Two identical pieces hold a 9.8 kg battery down in a vehicle that drops off kerbs. Heights are from the top of the tray's floor, y from the battery's middle.

The battery is 160 mm wide in y and 140 mm high, with its edges rounded to 4 mm. It stands on a foam cushion, 10 mm thick when free, that should stay squeezed by about 3 mm. Each piece crosses it at 60 mm from the battery's centre, between a charging plug that reaches 11 mm from the centre and a terminal fuse that begins at 96 mm. Tapped M6 holes lie under the tray at y = ±98, and the tray ends at ±111.

Landings of 2.5 g may throw the battery upward. It must also not slide in y. The space is damp. The battery is changed from above with a hex key. Quantity: 120 a year.

Upward, the battery pulls with about 9.8 × 9.81 × 2.5 = 240 N, or 120 N on each strap. A folded strip does this without buckles or webbing that would slacken.

It is laser-cut from 2 mm S235 and folded to a hat, with the feet bent first, then powder coated. The crown's underside is at 147 mm. Cushion and battery stand 150 mm free, so screwing the feet down squeezes the foam by 3 mm. The height sets the preload, and the fitter cannot overtighten it.

The legs' inner faces are 161 mm apart, 0.5 mm off the battery on each side, so they also stop it sliding. The feet run out to the tray's edge and have 6.6 mm holes at ±98 mm, far enough from the bends for a screw head and a straight key from above.

At 40 mm wide, it stays 16 mm from the fuse and 29 mm from the charging plug.

The model, in CadQuery:

```python
"""Battery strap. Drawn down onto the tray, it presses the battery into its cushion."""

import cadquery as cq

SIDES = {-1: "right", 1: "left"}
CLEAR = {3: 3.4, 4: 4.5, 5: 5.5, 6: 6.6, 8: 9, 10: 11, 12: 12.5}  # clearance hole of each thread
sheet_t, bend_r = 2, 2
battery_size = (300, 160, 140)
battery_rail_off = 98
tray_l = 222
cushion_t, cushion_squeeze = 10, 3
strap_w = 40

leg, top = battery_size[1] / 2 + 0.5, cushion_t - cushion_squeeze + battery_size[2]
strap = (
    cq.Workplane("YZ")
    .polyline([
        (-tray_l / 2, 0), (-leg, 0), (-leg, top), (leg, top), (leg, 0), (tray_l / 2, 0),
        (tray_l / 2, sheet_t), (leg + sheet_t, sheet_t), (leg + sheet_t, top + sheet_t),
        (-leg - sheet_t, top + sheet_t), (-leg - sheet_t, sheet_t), (-tray_l / 2, sheet_t),
    ])
    .close()
    .extrude(strap_w / 2, both=True)
)

# inside of the bends, then outside; the ends of the feet stay sharp
strap = (
    strap.edges("|X").edges("not(<Z or >Z)")
    .filter(lambda e: abs(e.Center().y) < tray_l / 2 - 1)
    .fillet(bend_r)
)
strap = (
    strap.edges("|X").edges("<Z or >Z")
    .filter(lambda e: abs(e.Center().y) < tray_l / 2 - 1)
    .fillet(bend_r + sheet_t)
)

strap = (
    strap.copyWorkplane(cq.Workplane("XY", origin=(0, 0, sheet_t)))
    .pushPoints([(0, s * battery_rail_off) for s in SIDES])
    .hole(CLEAR[6])
)

result = strap
```
